Each end of every tooth in a motor's stator needs a piece that keeps the coil off the iron and guides the wire while it is wound: 76 turns of 0.67 mm, at up to 130 °C in use. Measured from the motor's axis, the tooth is 11.5 mm wide from 39.5 to 50 mm radius, with a 2.1 mm hole in the end face at 53 mm; the bore inside 37 mm stays open, the iron ends at 57 mm, and 0.5 mm slot liners stand 1.5 mm out of the face along both flanks. The twelve teeth are 30° apart, a winding needle needs 2.2 mm between neighbours, and a ring-shaped board, 38 to 53 mm in radius, rests on the pieces at one end, 10 mm above the iron; 288,000 are needed a year.

With 288,000 a year, one moulded shape has to serve both ends of the stack. I choose flame-retardant PBT with 30% glass, which insulates and stays stiff at 130 °C.

It is a saddle between two cheeks. The saddle is 11.3 mm wide, so it drops between the two liners, and 3 mm high. Its upper edges are rounded to 1 mm for the wire. A pocket underneath thins its roof to 1.5 mm, to match the cheeks and avoid sink marks.

The cheeks are 10 mm high and carry the board. The inner one is 17 mm wide and starts at 37.9 mm radius, behind the bore. The outer one is 24 mm wide, which leaves 3 mm to its neighbour for the needle. A foot behind it carries a 2 mm peg, tapered to 1.8 mm, that finds the hole in the iron and keeps the piece from shifting until the coil is on.

CAD program (FreeCAD, mm):

```python
"""Tooth insulator. It stands between the ends of the two liners."""

import math

import FreeCAD as App
import Part
from FreeCAD import Vector

TOOTH_W = 11.5
SHOE_X = 39.5
YOKE_X = 50
PEG_R = 53
PEG_D = 2
LINER_T = 0.5  # folded aramid and polyester sheet is 0.25; a drawn profile can be no thinner
INSULATOR_BASE = 3
INSULATOR_PLAY = 0.1
INSULATOR_WALL = 1.5
INSULATOR_H = 10


def rounded_rectangle(x, length, width, radius, z):
    """A wire centred on (x, 0) at level z."""
    a, b = length / 2 - radius, width / 2 - radius
    centres = [(x + a, b), (x - a, b), (x - a, -b), (x + a, -b)]
    arcs = [
        Part.makeCircle(radius, Vector(cx, cy, z), Vector(0, 0, 1), 90 * i, 90 * (i + 1))
        for i, (cx, cy) in enumerate(centres)
    ]
    edges = []
    for i, arc in enumerate(arcs):
        following = arcs[(i + 1) % 4]
        edges.append(arc)
        edges.append(Part.makeLine(arc.valueAt(arc.LastParameter), following.valueAt(following.FirstParameter)))
    return Part.Wire(edges)


def drafted(x, length, width, radius, to, angle, blend=0):
    """A rounded prism from z = 0 to another level, leaning in all round; blend rounds its far end."""
    inset = to * math.tan(math.radians(angle))
    foot = rounded_rectangle(x, length, width, radius, 0)
    head = rounded_rectangle(x, length - 2 * inset, width - 2 * inset, radius - inset, to)
    prism = Part.makeLoft([foot, head], True, True)
    if blend:
        rim = [e for e in prism.Edges if e.BoundBox.ZMin > to - 0.01]
        prism = prism.makeFillet(blend, rim)
    return prism


WINDOW_R = 1.5
INSULATOR_FOOT = PEG_R + 2


def insulator_pocket():
    return drafted(
        (SHOE_X + YOKE_X) / 2,
        YOKE_X - SHOE_X,
        TOOTH_W - 2 * INSULATOR_WALL - 2 * INSULATOR_PLAY,
        1,
        INSULATOR_BASE - INSULATOR_WALL,
        2,
        0.5,
    )


inner, outer = SHOE_X - INSULATOR_PLAY, YOKE_X + INSULATOR_PLAY

x = inner - 0.5
low = TOOTH_W / 2 - INSULATOR_PLAY
high = low - INSULATOR_BASE / math.tan(math.radians(89))
saddle = Part.Face(Part.makePolygon([
    Vector(x, -low, 0),
    Vector(x, low, 0),
    Vector(x, high, INSULATOR_BASE),
    Vector(x, -high, INSULATOR_BASE),
    Vector(x, -low, 0),
])).extrude(Vector(outer - inner + 1, 0, 0))
shoulders = [e for e in saddle.Edges if e.BoundBox.ZMin > INSULATOR_BASE - 0.01 and e.BoundBox.XLength > 1]
saddle = saddle.makeFillet(WINDOW_R - LINER_T, shoulders)
insulator = saddle.cut(insulator_pocket())

inner_wall = drafted(inner - INSULATOR_WALL / 2, INSULATOR_WALL, 17, 0.5, INSULATOR_H, 0.8)
outer_wall = drafted(outer + INSULATOR_WALL / 2, INSULATOR_WALL, 24, 0.5, INSULATOR_H, 0.8)
insulator = insulator.fuse(inner_wall).fuse(outer_wall).removeSplitter()

foot_length = INSULATOR_FOOT - outer - 0.5
foot = drafted(INSULATOR_FOOT - foot_length / 2, foot_length, 6, 0.5, INSULATOR_WALL, 1)
insulator = insulator.fuse(foot).removeSplitter()

peg = Part.makeCone(PEG_D / 2 - 0.1, PEG_D / 2, 2.4, Vector(PEG_R, 0, -2.4))
insulator = insulator.fuse(peg).removeSplitter()

result = insulator
Part.show(result)
```
